- Folding one-finger grip that pulls a power module from its bay: 80 N straight out. Datum: pivot axis at mid height (mm).
- Front panel's face is 4 behind the axis and stops the open handle. Its lugs have outer faces 10 above and below mid height.
- Upper lug: 2 mm pin, reaching 3.3 beyond the lug's face.
- Lower lug: 3.1 shoulder, 5.2 long, with a 6 mm head; disc springs 0.7 high when fitted sit under the head and press the handle on the lug with 110 N. It should stay where it is set.
- Folds at least 90° sideways, over a fan outlet.
- May reach 28 in front of the axis. A mains plug's side is 8.7 from the axis, on the side away from the fan.
- Needs a seat for a cable tie up to 3.6 wide.
- Flame retardant; 100,000 a year.

One finger needs an opening of about 20 mm, so the loop is 29 mm high with 4 mm walls and leaves 21 x 20 mm in front of the panel, less what the lugs take. It is injection moulded in PC-ABS V0.

With the crossbar simply supported over 25 mm, 80 N gives 500 N mm. The rounded section has about 14 mm³, so the stress is 36 MPa against a yield near 55 MPa.

The mould parts in the plane of the pivot axis, and a side core forms both bores and the tie's notch. The lower bore is 3.2 mm, the upper 2.2 mm. Inside the arms the lower boss is 0.5 mm high and the upper 0.3 mm, so only the lower one rubs. With a friction of 0.3 the springs hold about 145 N mm.

A flat heel beside the pivot meets the panel when the handle is open. The rounded side opposite lets it fold.

CAD program (CadQuery, mm):

```python
"""Handle. About the pivot, at mid height; the mould parts in the plane y = 0 and steps down to the heel."""

import cadquery as cq

PLAY = 0.1
PANEL_T = 1
HANDLE_REACH, HANDLE_W = 24, 8
HANDLE_H, HANDLE_WALL, GRIP_R = 29, 4, 1  # the loop
PIVOT_X, PIVOT_Y, BOSS_R, NOTCH_X, NOTCH_Y, NOTCH_R, NOTCH_FLARE = -4, 1.7, 3.6, -9, 3.2, 2.5, 25
PIN_D = 2
PIN_L = 4.3
PIN_BORE = PIN_D + 2 * PLAY
PIN_BORE_L = PIN_L + 2 * PLAY
HEEL = (-5, -3)  # the flat that stops the open handle on the panel, across from the pivot
THRUST_D, THRUST = 5.6, {-1: 0.5, 1: 0.3}  # bosses inside the arms; the lower one bears on its lug
SHOULDER_D = 3.1
LUG_Z = HANDLE_H / 2 - HANDLE_WALL - THRUST[-1]  # from mid height

tip, near, far = -HANDLE_REACH - PIVOT_X, -HANDLE_W / 2 - PIVOT_Y, HANDLE_W / 2 - PIVOT_Y
end, top = tip + HANDLE_REACH, HANDLE_H / 2
grip, arm = tip + HANDLE_WALL, top - HANDLE_WALL  # inner faces of the loop
outer_r, inner_r = HANDLE_WALL + 1, 2

loop = (
    cq.Workplane("XZ")
    .moveTo(end, top)
    .lineTo(tip + outer_r, top)
    .tangentArcPoint((tip, top - outer_r), relative=False)
    .lineTo(tip, outer_r - top)
    .tangentArcPoint((tip + outer_r, -top), relative=False)
    .lineTo(end, -top)
    .lineTo(end, -arm)
    .lineTo(grip + inner_r, -arm)
    .tangentArcPoint((grip, inner_r - arm), relative=False)
    .lineTo(grip, arm - inner_r)
    .tangentArcPoint((grip + inner_r, arm), relative=False)
    .lineTo(end, arm)
    .close()
    .extrude(HANDLE_W, taper=0.5)
    .mirror("XZ", union=True)
)

plan = (
    cq.Workplane("XY")
    .polyline([(tip, near), (BOSS_R - 1, near), *[(-PIVOT_X, y) for y in HEEL], (BOSS_R, 0), (0, far), (tip, far)])
    .close()
    .extrude(HANDLE_H, both=True)
    .edges("|Z").edges("<X").edges("<Y").fillet(5)
    .edges("|Z").edges("<X").edges(">Y").fillet(1.5)
    .union(cq.Workplane("XY").circle(BOSS_R).extrude(HANDLE_H, both=True))
)

handle = (
    loop.intersect(plan)
    .edges(cq.selectors.BoxSelector((grip - PLAY, -HANDLE_W, -1), (grip - 0.01, HANDLE_W, 1)))
    .fillet(GRIP_R)
)

# seat for the cord's tie, with a flared mouth
notch = (
    cq.Workplane("XY", origin=(NOTCH_X - PIVOT_X, NOTCH_Y - PIVOT_Y, 0))
    .transformed(rotate=(0, 0, 180 + NOTCH_FLARE))
    .circle(NOTCH_R)
    .extrude(HANDLE_H, both=True)
    .moveTo(NOTCH_R / 2, -NOTCH_R)
    .rect(NOTCH_R, 2 * NOTCH_R)
    .extrude(HANDLE_H, both=True)
)
handle = handle.cut(notch)

for side, high in THRUST.items():
    boss = cq.Workplane("XY", origin=(0, 0, side * arm)).circle(THRUST_D / 2).extrude(high, both=True)
    handle = handle.union(boss)

handle = handle.cut(cq.Workplane("XY").circle(PIN_BORE / 2).extrude(LUG_Z - PANEL_T + PIN_BORE_L))
handle = handle.cut(cq.Workplane("XY").circle((SHOULDER_D + PLAY) / 2).extrude(-HANDLE_H))

result = handle
```
